Customers bolt their fixtures to this work table of a glue dispensing robot, using M4 screws at 30 mm pitch anywhere over a 380 x 380 mm working area. It rides on a saddle that touches it along two strips, 81 to 98 mm either side of the centre line and 86 mm long, centred 45 mm behind the table's middle; the saddle has M5 threads, 10 deep, at ±90 mm across and 15, 45 and 75 mm behind the middle. Between the strips a fixed sheet steel cover, 157 mm wide, lies 5 mm under the table. The table passes between columns 440 mm apart, carries 7 kg anywhere, even at the front edge, and accelerates at 3 m/s², so its own mass counts. Glue gets scraped off it daily. We build 300 machines a year with one table each.

The front edge hangs 192 mm beyond the saddle, and that decides the thickness. With 70 N along the edge, a 10 mm aluminium plate bends 70 x 192³ / (3 x 69,000 x 31,700) = 0.08 mm. With all of it at a front corner, the plate also twists by 70 x 190 x 192 / (26,000 x 126,700) = 0.0008 rad, which adds 0.15 mm there and makes about 0.2 mm in all. At 5 mm it would be eight times as much. Thicker plate would only add to the 3.9 kg that the motor has to accelerate.

I cut it from ground 6061-T6 tooling plate, which comes flat, so the faces need no milling. It is 380 mm square, which leaves 30 mm to each column. The 12 x 12 grid of M4 threads goes right through, so glue can be pushed out downward, or from either side with the table off, and each thread has 10 mm of length. A fixture screw that stands out more than 5 mm underneath would scrape the cover, so the manual must limit screws to a reach of 14 mm below the table's top.

The six M5 screws to the saddle fall midway between columns of the grid. Their heads sink 5.5 mm, below the surface, so a fixture can lie over them, and 4.5 mm of plate stays under each head.

The part in CadQuery (millimetres):

```python
"""Table."""

import cadquery as cq

Y_MID = 46
TABLE_W, TABLE_T, GRID, GRID_COUNT = 380, 10, 30, 12
SADDLE_SCREWS = [(x, y) for x in (-30, 0, 30) for y in (-90, 90)]
VALVE_Y = 1
TABLE_AHEAD = Y_MID - VALVE_Y  # of its saddle, so that the nozzle stands over its middle at mid-stroke
TABLE_SCREWS = [(y, x + TABLE_AHEAD) for x, y in SADDLE_SCREWS]
CLEAR = {3: 3.4, 4: 4.5, 5: 5.5, 8: 9}
COUNTERBORE = {3: 6.2, 4: 7.6, 5: 9.5}

table = (
    cq.Workplane("XY")
    .box(TABLE_W, TABLE_W, TABLE_T, centered=(True, True, False))
    .edges("|Z")
    .fillet(3)
    .faces(">Z")
    .workplane()
    .rarray(GRID, GRID, GRID_COUNT, GRID_COUNT)
    .hole(4)  # tapped M4
    .faces(">Z")
    .workplane()
    .pushPoints(TABLE_SCREWS)
    .cboreHole(CLEAR[5], COUNTERBORE[5], 5.5)
)

result = table
```
